One prong of a robot's forked forearm is an open tray with motor cables in it, and your part closes it against spatter and dust.

Datum: joint face y=0, outward positive; the wrist's bend axis at x=z=0. The prong's rim has its corners at (−356, 2), (−300, 0), (−240, 9), (−135, −8), (−66, −19), (−26, −41), (41, −41), (41, 41), (−52, 40), (−235, 68), (−356, 68), blended smoothly. M4 threads: (−323, 62.5), (−203, 57.3), (−110, 43.3), (−50, 35), (−297, 6.3), (−215, 10.4), (−132, −3), (−63, −15.8).

A moving cable coils within 33 mm of the bend axis and rises to y=9.3. A clip at x=−88 rises to y=8.3. The arm works inside fixtures, so keep the outside low and free of anything that catches. Quantity: 3,000 a year.

The cover is a shallow tray, 397 mm long with a curved outline, which a gravity die gives in A356 without welding or pressing. At this quantity the die pays for itself, and aluminium keeps weight off the forearm.

It stands 14 mm off the joint. A 3.5 mm wall leaves 10.5 mm inside, so the coil clears the roof by 1.2 mm. A roof left as cast can lie about 0.4 mm low, which still leaves 0.8 mm. An outside 1 mm lower would leave only about 0.2 mm, and under a low roof the coil would rub at every move of the wrist until its jacket is through. I can't accept that for a lower outside. The inside is smooth over the coil.

The walls have 3° of draft and the outer edge is rounded to 7 mm, so it slides off a fixture. The eight screw heads sit in 13 mm notches, on 4.5 mm of metal, and stay below the outer face.

Only the joint face is milled, from 1.5 mm of stock, and the eight 4.5 mm holes are drilled from that side.

The part in build123d (millimetres):

```python
"""Cable cover. The joint face lies at y=89 here, not 0, and outward is +Y; x and z are the brief's.

The cover is drawn on the -Y side and mirrored at the end.
"""

import math
from typing import NamedTuple
from build123d import *

CENTRE = (0, 0)
DRAFT = 1.5
DRILL_POINT = 140
PITCH = {3: 0.5, 4: 0.7, 5: 0.8, 6: 1, 8: 1.25, 10: 1.5, 16: 2}
CLEARANCE = {3: 3.4, 4: 4.5, 5: 5.5, 6: 6.6, 8: 9, 10: 11, 16: 18}
COUNTERBORE = {3: 6.5, 4: 8, 5: 10, 6: 11, 8: 14.5, 10: 17.5, 16: 33}
WASHER = {6: (11, 1.6), 10: (18, 2)}  # outside and thickness of the hardened captive washers, ISO 10644 small series
SIDES = {"+Z": Plane.XY, "-Z": Plane((0, 0, 0), (1, 0, 0), (0, 0, -1)),
         "-Y": Plane.XZ, "+Y": Plane((0, 0, 0), (1, 0, 0), (0, 1, 0)),
         "+X": Plane.YZ, "-X": Plane((0, 0, 0), (0, 1, 0), (-1, 0, 0))}


def way(side):
    return 1 if side[0] == "+" else -1


def spot(side, point, level):
    """A point in space from its level along the side's axis and its other two coordinates, in the order x, y, z."""
    a, b = point
    return Vector({"X": (level, a, b), "Y": (a, level, b), "Z": (a, b, level)}[side[-1]])


def on(side, point, level, turn=0):
    """The place of a part whose own z looks toward that side."""
    return Pos(spot(side, point, level)) * SIDES[side].location * Rot(0, 0, turn)


def frame(a0, a1, b0, b1, radius):
    """The corners of a rounded rectangle."""
    return [(a0, b0, radius), (a1, b0, radius), (a1, b1, radius), (a0, b1, radius)]


def bends(corners, inset=0):
    """Start, middle, end and signed radius of each corner (a, b, radius) of an outline that runs anticlockwise."""
    points, found = [Vector(a, b) for a, b, _ in corners], []
    for k, (_, _, radius) in enumerate(corners):
        into = (points[k] - points[k - 1]).normalized()
        out = (points[(k + 1) % len(points)] - points[k]).normalized()
        turn = math.atan2(into.cross(out).Z, into.dot(out))
        hand = math.copysign(1, turn)
        inward = Vector(-into.Y - out.Y, into.X + out.X).normalized()
        corner = points[k] + inward * (inset / math.cos(turn / 2))
        radius = max(radius - hand * inset, min(radius, 2))
        leg, sag = radius * math.tan(abs(turn) / 2), radius * (1 / math.cos(turn / 2) - 1)
        found.append((*((p.X, p.Y) for p in (corner - into * leg, corner + inward * (hand * sag), corner + out * leg)),
                      hand * radius))
    return found


def outline(side, corners, level, inset=0):
    """The face inside an outline of straights and arcs."""
    arcs = [[spot(side, p, level) for p in bend[:3]] for bend in bends(corners, inset)]
    edges = []
    for before, arc in zip(arcs[-1:] + arcs, arcs):
        edges.append(Edge.make_line(before[2], arc[0]))
        if (arc[2] - arc[0]).length > 1e-6:
            edges.append(Edge.make_three_point_arc(*arc))
    return Face(Wire(edges))


def slab(side, corners, start, end, edge=0, inset=0, draft=DRAFT):
    """An outline raised with draft from one level to another, its far edge rounded."""
    rise = spot(side, CENTRE, end - start)
    with BuildPart() as part:
        face = outline(side, corners, start, inset)
        extrude(face if face.normal_at().dot(rise) > 0 else -face, amount=rise.length, taper=draft)
        if edge:
            fillet(part.faces().sort_by(Axis((0, 0, 0), rise))[-1].edges(), edge)
    return part.part


def turned(side, profile, centre=CENTRE):
    """A profile of (radius, level) or (radius, level, fillet) revolved about the side's axis."""
    axis = spot(side, CENTRE, 1)
    across = spot(side, (1, 0), 0)
    plane = Plane(spot(side, centre, 0), across, across.cross(axis))
    with BuildPart() as part:
        revolve(plane * outline("Z", [(*p, 0)[:3] for p in profile], 0), Axis(plane.origin, axis))
    return part.part


def boss(side, point, diameter, start, end, edge=1):
    """A round boss with draft; the diameter is that of its end."""
    root = diameter / 2 + abs(end - start) * math.tan(math.radians(2 * DRAFT))
    return turned(side, [(0, start), (root, start), (diameter / 2, end, edge), (0, end)], point)


class Pocket(NamedTuple):
    """All that stands above floor inside an outline is milled away."""
    name: str
    side: str
    corners: list
    top: float
    floor: float

    def solids(self):
        return [slab(self.side, self.corners, self.floor, self.top, draft=0)]


class Holes(NamedTuple):
    """Holes whose full diameter runs from top to floor. kind: drill, flat (counterbore, spot face), cone, ream, jig ream or tap."""
    name: str
    side: str
    points: list
    d: float
    top: float
    floor: float
    kind: str = "drill"
    fine: float = 0  # the pitch, if not the coarse one

    @property
    def pitch(self):
        return self.fine or PITCH[self.d]

    @property
    def pilot(self):
        """The drill's diameter, and how far past the floor its full diameter goes."""
        if self.kind == "tap":
            return round(self.d - self.pitch, 2), 3 * self.pitch
        return (self.d - 0.3, int(self.kind == "ream")) if "ream" in self.kind else (self.d, 0)

    @property
    def point(self):
        return 0 if self.kind == "flat" else self.pilot[0] / 2 / math.tan(math.radians(DRILL_POINT / 2))

    def solids(self):
        (drill, past), down = self.pilot, -way(self.side)
        profile = [(0, self.top), (self.d / 2, self.top), (self.d / 2, self.floor)]
        if past:
            profile += [(drill / 2, self.floor), (drill / 2, self.floor + down * past)]
        profile.append((0, self.floor + down * (past + self.point)))
        hole = turned(self.side, [*profile[:2], (0, self.floor)] if self.kind == "cone" else profile)
        return [Pos(spot(self.side, p, 0)) * hole for p in self.points]


class Screws(NamedTuple):
    """Socket screws whose heads look toward side and bear at seat; their thread starts at face."""
    name: str
    size: int
    length: int
    side: str
    points: list
    seat: float
    face: float
    kind: str = "Screw"  # or Washer screw, or Countersunk screw

    @property
    def piece(self):
        return f"{self.kind} M{self.size}x{self.length}"

    @property
    def washer(self):
        return WASHER[self.size] if self.kind == "Washer screw" else (0, 0)

    @property
    def tip(self):
        return self.seat - way(self.side) * (self.length - self.washer[1])

    def tapped(self, floor=None):
        floor = self.tip - way(self.side) * 2.5 * PITCH[self.size] if floor is None else floor
        return Holes(f"{self.name} threads", self.side, self.points, self.size, self.face, floor, "tap")

    def cleared(self, top=None):
        top = self.seat if top is None else top
        return Holes(f"{self.name} screw holes", self.side, self.points, CLEARANCE[self.size], top,
                     self.face - way(self.side) * 0.5)

    def cleared_from_behind(self):
        side = "+-"[way(self.side) > 0] + self.side[1]
        return Holes(f"{self.name} screw holes", side, self.points, CLEARANCE[self.size], self.face,
                     self.seat + way(self.side) * 0.5)

    def sunk(self, top):
        d = max(COUNTERBORE[self.size], self.washer[0] + 1)
        return Holes(f"{self.name} counterbores", self.side, self.points, d, top, self.seat, "flat")

    def faced(self, d):
        return Holes(f"{self.name} pads", self.side, self.points, d, self.face + 4 * way(self.side), self.face, "flat")

    def places(self):
        return [on(self.side, p, self.seat) for p in self.points]


def machine(cuts):
    """Takes the features out of the part that is being built, one after the other."""
    for cut in cuts:
        add(cut.solids(), mode=Mode.SUBTRACT, clean=False)


COVER_STOCK = 1.5
PRONG_OUT = 89
COVER_OUT = 103  # leaves 1.2 mm between the moving coil and the roof, which can be cast 0.4 mm low
COVER_WALL = 3.5
FORK_PROFILE = [(-356, 2, 10), (-300, 0, 100), (-240, 9, 150), (-135, -8, 600), (-66, -19, 90), (-26, -41, 60), (41, -41, 40),
                (41, 41, 40), (-52, 40, 200), (-235, 68, 400), (-356, 68, 14)]
COVER_POINTS = [(-323, 62.5), (-203, 57.3), (-110, 43.3), (-50, 35), (-297, 6.3), (-215, 10.4), (-132, -3), (-63, -15.8)]
NOTCH, NOTCHES = 13, [(x, z + (2.2 if z > 20 else -2.2)) for x, z in COVER_POINTS]
NEAR_COVER_SCREWS = Screws("belt cover", 4, 10, "-Y", COVER_POINTS, -PRONG_OUT - 4.5, -PRONG_OUT)


def prong_cover_skin(screws):
    out = way(screws.side)
    with BuildPart() as skin:
        add(slab("Y", FORK_PROFILE, out * (PRONG_OUT - COVER_STOCK), out * COVER_OUT, 7, draft=3))
        add([boss("Y", p, NOTCH, out * (COVER_OUT + 1), screws.seat, 0.5) for p in NOTCHES], mode=Mode.SUBTRACT)
    return skin.part


def prong_cover_rooms(screws):
    out = way(screws.side)
    with BuildPart() as room:
        add(slab("Y", FORK_PROFILE, out * (PRONG_OUT - COVER_STOCK), out * (COVER_OUT - COVER_WALL), 3.5, inset=COVER_WALL,
                 draft=3))
        add([boss("Y", p, NOTCH + 6, out * COVER_OUT, out * (PRONG_OUT - 3), 0) for p in NOTCHES], mode=Mode.SUBTRACT)
    return [room.part]


def prong_cover_cuts(screws):
    out, inner = way(screws.side), "+Y" if screws.side == "-Y" else "-Y"
    return [Pocket("joint face", inner, frame(-400, 85, -85, 110, 35), out * (PRONG_OUT - COVER_STOCK - 1), out * PRONG_OUT),
            screws.cleared_from_behind()]


def prong_cover():
    with BuildPart() as cover:
        add(prong_cover_skin(NEAR_COVER_SCREWS))
        add(prong_cover_rooms(NEAR_COVER_SCREWS), mode=Mode.SUBTRACT)
        machine(prong_cover_cuts(NEAR_COVER_SCREWS))
    return cover.part


with BuildPart() as cover:
    mirror(prong_cover(), about=Plane.XZ)

result = cover.part
```
